The lowest shelf of a robot's food cabinet comes in two halves that meet on the centre line; design the left one. A technician must slide it out sideways through the open doors to reach sensors beneath.

Positions are from the cabinet's centre, x to the left, y rearward. It lies on a plastic rim, flush with a 50 mm wide bar on the centre line. M4 threads wait in the bar at (15, ±130) and in pillars under the rim at (180, ±170). It has to cover the rim's openings, which reach x = 219 for y within ±140, and x = 180 for y within ±195.

The front column is 120 wide and its cabinet face lies at y = -214; the rear panel's face is at y = 210. The shut doors' lower edges are 7 mm above the rim. A loose mat, 420 x 400, lies over both halves.

The whole shelf carries 150 N. Dishes mustn't slide against the rear panel. Expect spilt soup. 1,000 a year.

Sliding out sideways decides the outline. The notch for the column is open toward the centre line, so the half moves left without catching on it; a one-piece tray would hook round the column on both sides.

I cut it from 4 mm 5052 aluminium, which bends without cracking and doesn't rust under spilt soup, then fold one edge and powder coat it. At 4 mm it passes 3 mm under the doors. The seam stands 0.2 mm off the centre line, over the bar and under the mat.

It reaches x = 230, past the openings in the rim. The rear edge turns up 15 mm over 150 mm of its length, with a 5 mm inside radius, and its back stays 2 mm off the panel.

Four countersunk M4 screws hold it, two in the bar and two in the pillars, flush so that the mat lies flat. If all 150 N stood midway between bar and pillars, 165 mm apart, a strip 200 mm wide would see only about 12 MPa.

The part in build123d (millimetres):

```python
"""Left deck tray."""

from build123d import *

CORNERS = ((1, -1), (-1, -1), (1, 1), (-1, 1))  # front left, front right, rear left, rear right
CLEAR = {3: 3.4, 4: 4.5, 5: 5.5, 6: 6.6, 8: 9, 10: 11}  # ISO 273 clearance holes
SUNK = {3: 6.8, 4: 9.1, 5: 11.3}  # countersinks for ISO 10642 heads
KEEL_SCREW_X = 15
KEEL_TRAY_Y = 130
DECK_STANDOFF = (180, 170)
COLUMN_W, COLUMN_T, COLUMN_R, COLUMN_Y = 120, 26, 12, 227
TRAY_T = 4
TRAY_END = 208
LIP_W, LIP_H, LIP_R = 300, 15, 5
DECK_TRAY = (460, 474, 110)
DECK_TRAY_SEAM = 0.4  # it parts over the keel, under the mat, so that each half slides out through the open doors
FRONT = (0, -1, 0)


def four(x, y, y0=0):
    return [(sx * x, y0 + sy * y) for sx, sy in CORNERS]


def bent(points, thickness, radius, plane):
    """The side view of a bent strip, from the corners of its middle line."""
    points = [Vector(p) for p in points]
    ways = [(b - a).normalized() for a, b in zip(points, points[1:])]
    turns = list(zip(ways[:1] + ways, ways + ways[-1:]))
    mitres = [Vector(-(a + b).Y, (a + b).X) * (thickness / 2 / (1 + a.dot(b))) for a, b in turns]
    with BuildSketch(plane) as strip:
        Polygon(*[p - m for p, m in zip(points, mitres)], *[p + m for p, m in zip(points, mitres)][::-1], align=None)
        for p, m, (a, b) in list(zip(points, mitres, turns))[1:-1]:
            inward = m if a.cross(b).Z > 0 else -m
            fillet(strip.vertices().sort_by_distance(p + inward)[0], radius)
            fillet(strip.vertices().sort_by_distance(p - inward)[0], radius + thickness)
    return strip.sketch


def tray(outline, screws):
    """A flat tray with an upturned rear edge."""
    root = TRAY_END - LIP_R - TRAY_T
    middle = TRAY_END - TRAY_T / 2
    with BuildPart() as sheet:
        extrude(outline, amount=TRAY_T)
        split(bisect_by=Plane((0, root - 1, 0), z_dir=FRONT))
        extrude(bent([(root - 2, TRAY_T / 2), (middle, TRAY_T / 2), (middle, TRAY_T + LIP_H)], TRAY_T, LIP_R, Plane.YZ), amount=LIP_W / 2, both=True)
        fillet(sheet.edges().filter_by(Axis.Y).group_by(Axis.Z)[-1], 5)
        for d, points in screws:
            with Locations(*[(x, y, TRAY_T) for x, y in points]):
                CounterSinkHole(CLEAR[d] / 2, SUNK[d] / 2, counter_sink_angle=90)
    return sheet.part


def keel_top_screws():
    return four(KEEL_SCREW_X, KEEL_TRAY_Y)


def deck_tray_screws():
    return four(*DECK_STANDOFF) + keel_top_screws()


side = 1

with BuildSketch() as outline:
    RectangleRounded(*DECK_TRAY)
    with Locations((0, -COLUMN_Y - COLUMN_R)):
        RectangleRounded(COLUMN_W + 2, COLUMN_T + 2 * COLUMN_R + 2, COLUMN_R + 1, mode=Mode.SUBTRACT)
whole = tray(outline.sketch, [(4, deck_tray_screws())])
with BuildPart() as half:
    add(whole)
    split(bisect_by=Plane((side * DECK_TRAY_SEAM / 2, 0, 0), z_dir=(side, 0, 0)))

result = half.part
```
